Between the strings of a bowed lyre and the cord that anchors them hangs a tailpiece. Datum: tail end of the box y 0, soundboard z 0, in mm.

- Six strings with 3.5 mm balls, wrapped to 1.3 mm near the ball, 450 N in all. The player hooks them in by hand.
- They cross a bridge at y 166, 162, 159, 156, 150 and 148 from left to right, spread over 56 mm of width. Each should have about the same length behind the bridge.
- Cord: 2 mm braid, laced to the tailpiece and tied beneath. It leaves in two runs, 11 apart, over a saddle that ends at y 4.5 and z 3.
- It must hang clear of the soundboard and the bridge.
- Production: 40 a year.

Six strings spread wide at one end and a narrow cord at the other give a triangle with its point rounded off, about 115 × 56 mm. It is maple, 5 mm thick, with the grain along the pull.

The string holes are 2 mm, which passes the wrapping and stops the ball. They sit 9 mm apart in a row slanted 23.5 degrees. Slanted so, the row follows the bridge and leaves 49 to 52 mm behind it for every string. The front edge slants with the row and keeps almost 9 mm of wood in front of the holes.

Four 2.5 mm holes take the cord, 16.5 mm apart across and 20.5 mm along, so it can be laced in a cross. The section through the lower pair is the narrowest, with 21 × 5 mm of wood. Even if it carried the whole 450 N, the straight pull would be only about 4 MPa. The cord leaves beneath, though, with its middle 3.5 mm below that of the wood, and this bends the section: 450 × 3.5 / (21 × 5² / 6) adds about 18 MPa. The sum of about 22 MPa is still far below the 100 MPa or so at which maple breaks in bending.

Drilling, outline and the 1 mm rounding of the top edge are done in one set-up from a planed board.

The part in CadQuery (millimetres):

```python
"""Tailpiece, drawn flat with its underside at z 0.

In the instrument, this origin hangs 13 mm from the tail end of the box and 8 mm above the soundboard,
and the part rises 2 degrees toward the bridge.
"""

import math

import cadquery as cq

TAILPIECE_POINT = (-2, -55)
TAILPIECE_R = 12
TAILPIECE_LEFT, TAILPIECE_RIGHT, TAILPIECE_CORNER_R, TAILPIECE_ROUND = (-28.5, 116.5), (28.5, 91), 1.2, 1
TAILPIECE_THICK = 5
BALL_HOLE_D, BALL_HOLE_PITCH, BALL_ROW_Y, BALL_ROW_SLANT = 2, 9, 93, -23.5  # for violin ball ends
CORD_HOLE_D = 2.5
LACING_WIDTH = 16.5
LACING_LENGTH = 20.5
LACING_Y = 27.5
BALL_HOLES = [
    (
        (i - 2.5) * BALL_HOLE_PITCH * math.cos(math.radians(BALL_ROW_SLANT)),
        BALL_ROW_Y + (i - 2.5) * BALL_HOLE_PITCH * math.sin(math.radians(BALL_ROW_SLANT)),
    )
    for i in range(6)
]
CORD_HOLES = [(x * LACING_WIDTH / 2, LACING_Y + y * LACING_LENGTH / 2) for y in (-1, 1) for x in (-1, 1)]


tailpiece = (
    cq.Workplane("XY")
    .polyline([TAILPIECE_POINT, TAILPIECE_RIGHT, TAILPIECE_LEFT])
    .close()
    .extrude(TAILPIECE_THICK)
    .edges(">X or >Y")
    .fillet(TAILPIECE_CORNER_R)
    .edges("<Y")
    .fillet(TAILPIECE_R)
    .faces(">Z")
    .edges()
    .fillet(TAILPIECE_ROUND)
)
tailpiece = (
    tailpiece.pushPoints(BALL_HOLES)
    .circle(BALL_HOLE_D / 2)
    .cutBlind(TAILPIECE_THICK)
    .pushPoints(CORD_HOLES)
    .circle(CORD_HOLE_D / 2)
    .cutBlind(TAILPIECE_THICK)
)

result = tailpiece
```
